Job: tie the two front legs of a spraying drone together, and carry a ground radar (180 g) and a compass (8 g) behind the tie.

The joints on the legs have 25 mm round sockets, each split into two shells that are screwed together round the bar with a gap of 0.6 mm between them. The legs' axes are 488.3 mm apart at that height, and the bar must end 15 mm short of each. A 4 mm bolt crosses the bar 44 mm from each leg's axis, tipped 11° from level, lower at the rear.

From the bar's middle, the radar's two M4 screws are at ±64 mm and the compass's is at +136 mm. Keep an equal point at -136 mm. All four screws are level, go in from the front and are pulled tight against what sits behind. The compass touches the bar, so nothing magnetic. A hard landing pulls along the bar with 200 N. 20,000 a year.

The compass sits right against the bar, which rules out steel. I take 6061-T6 tube, 25 mm outside to suit the sockets, with a 1.5 mm wall. The holes leave 95 mm² of its 111 mm², on which the landing pull of 200 N is 2.1 MPa. Where a 4 mm end bolt bears on the two walls it is 200 / (2 × 4 × 1.5), or 17 MPa. The alloy yields at about 275 MPa, so strength doesn't set the wall. It has to stand clamping and handling.

The tube is sawn to 458.3 mm, drilled in a jig and powder-coated. The four 6.1 mm holes are plugged while it is coated: 0.06 to 0.1 mm of powder on their walls would leave less than 6 mm, and the sleeves wouldn't go in. No bending or welding is needed.

Screws pulled tight across a thin tube would flatten it. At the four level points the front wall is therefore drilled 6.1 mm and the rear wall 4.5 mm. A 6 mm spacer sleeve slips in from the front and stands on the inside of the rear wall, so the screw presses on the sleeve.

The two end holes are 4.5 mm right through, tipped 11° to line up with the joints. Their bolts are backed by the sockets, so they need no sleeves.

The part in CadQuery (millimetres):

```python
"""Crossbar."""

import cadquery as cq

FRONT_LEVEL = 568
CLEAR = {3: 3.4, 4: 4.5, 5: 5.5, 6: 6.6, 8: 9, 10: 11}

DECK_Z = 34

LEG_D = 25
LEG_WALL = 1.5
LEG_FLOOR = 17
LEG_TOP = cq.Vector(208, -410, FRONT_LEVEL - DECK_Z)
LEG_LOW = cq.Vector(281, -511, LEG_FLOOR)
LEG_AXIS = (LEG_TOP - LEG_LOW).normalized()
TEE_LEVEL = 278

# Where leg and crossbar meet
TEE_ORIGIN = LEG_TOP - LEG_AXIS * ((LEG_TOP.z - TEE_LEVEL) / LEG_AXIS.z)
TEE_PINS = [(0, 0), (44, 0)]                            # bolts through the leg and through the crossbar
CROSSBAR_HALF = TEE_ORIGIN.x - 15
CROSSBAR_SCREWS = (-136, -64, 64, 136)

screws = [(x, 0) for x in CROSSBAR_SCREWS]
pins = [(k * (TEE_ORIGIN.x - TEE_PINS[1][0]), 0) for k in (1, -1)]

# Tube along x
crossbar = (
    cq.Workplane("YZ")
    .circle(LEG_D / 2)
    .circle(LEG_D / 2 - LEG_WALL)
    .extrude(CROSSBAR_HALF, both=True)
)

# Screws along y, with wider holes in the front wall
screw_holes = cq.Workplane("XZ", origin=(0, 16, 0)).pushPoints(screws).circle(CLEAR[4] / 2).extrude(30)
front_holes = cq.Workplane("XZ", origin=(0, -9, 0)).pushPoints(screws).circle(6.1 / 2).extrude(5)

# Tee bolts, square to both the leg and the crossbar
tee_plane = cq.Plane(origin=(0, 0, 0), xDir=(1, 0, 0), normal=(0, LEG_AXIS.z, -LEG_AXIS.y))
pin_holes = cq.Workplane(tee_plane).pushPoints(pins).circle(CLEAR[4] / 2).extrude(15, both=True)

result = crossbar.cut(screw_holes).cut(front_holes).cut(pin_holes)
```
